This upright stands at the right front corner of an outdoor carrier robot's welded aluminium frame, between the floor plate and a top ring whose underside lies 537 mm above the floor. Heights from the floor: on its outer side a plastic wheel-well liner is attached at 48 and 128 mm, with 6.6 mm holes for M5, and a 16 mm square tube that carries the cargo tub meets it at 206 mm, centred 18 mm outside the post's axis. On its front side the robot's face box has captive M5 nuts at 368 and 468 mm, and can be reached only from behind, inside the body. The tub's tube brings 150 N down on a hard bump. Fifty posts are needed a year.

Strength hardly matters here. The bump bends the post with 150 N × 18 mm = 2.7 N m, which is under 6 MPa in a 20 mm square tube with 1.5 mm walls, even at a screw hole. Access to the screws sets the section.

I saw the post from 6061 tube, 537 mm long, and weld it in. The liner's two places get 7 mm holes for blind rivet nuts, since nobody can reach inside a closed tube.

For the face box, the front wall has 5.5 mm holes and the rear wall 10.2 mm holes opposite them. An M5 button head, 9.5 mm across, passes the rear hole and clamps on the inside of the front wall. The screw then squeezes one wall only and can't crush the tube.

The part in CadQuery (millimetres):

```python
"""Right front post. z = 0 is its middle, 268.5 above the floor plate; -x is its outer side and -y its front.
The heights among the constants count from the ground, 62 below the floor plate's upper face."""

import cadquery as cq

BODY_Z1 = 623
SHELL_WALL = 3
FLOOR_Z = 62
TUBE, TUBE_WALL, TUBE_R = 20, 1.5, 0.5  # posts and top ring
HEAD_ACCESS = 10.2
NUT_HOLE = 7
NUT_HEAD = 1
RING_TOP = BODY_Z1 - SHELL_WALL - NUT_HEAD
POST_L = RING_TOP - TUBE - FLOOR_Z
LINER_SCREW_ZS = (110, 190)
CLEAR = {3: 3.4, 4: 4.5, 5: 5.5, 6: 6.6}  # clearance holes, ISO 273
CARRIER_SCREW_ZS = (430, 530)


def square_tube(w, h, wall, length):
    """Stock along z, about its middle."""
    bore = cq.Workplane("XY").box(w - 2 * wall, h - 2 * wall, length)
    return cq.Workplane("XY").box(w, h, length).edges("|Z").fillet(TUBE_R).cut(bore)


POST_Z = FLOOR_Z + POST_L / 2
LINER_NUTS = [(0, z - POST_Z) for z in LINER_SCREW_ZS]
CARRIER_HOLES = [(0, z - POST_Z) for z in CARRIER_SCREW_ZS]

liner_holes = (
    cq.Workplane("YZ", origin=(-TUBE / 2, 0, 0))
    .pushPoints(LINER_NUTS)
    .circle(NUT_HOLE / 2)
    .extrude(TUBE_WALL)
)
screw_holes = (
    cq.Workplane("XZ", origin=(0, -TUBE / 2, 0))
    .pushPoints(CARRIER_HOLES)
    .circle(CLEAR[5] / 2)
    .extrude(-TUBE_WALL)
)
# each screw's head passes the rear wall
head_holes = (
    cq.Workplane("XZ", origin=(0, TUBE / 2, 0))
    .pushPoints(CARRIER_HOLES)
    .circle(HEAD_ACCESS / 2)
    .extrude(TUBE_WALL)
)

result = (
    square_tube(TUBE, TUBE, TUBE_WALL, POST_L)
    .cut(liner_holes)
    .cut(screw_holes)
    .cut(head_holes)
)
```
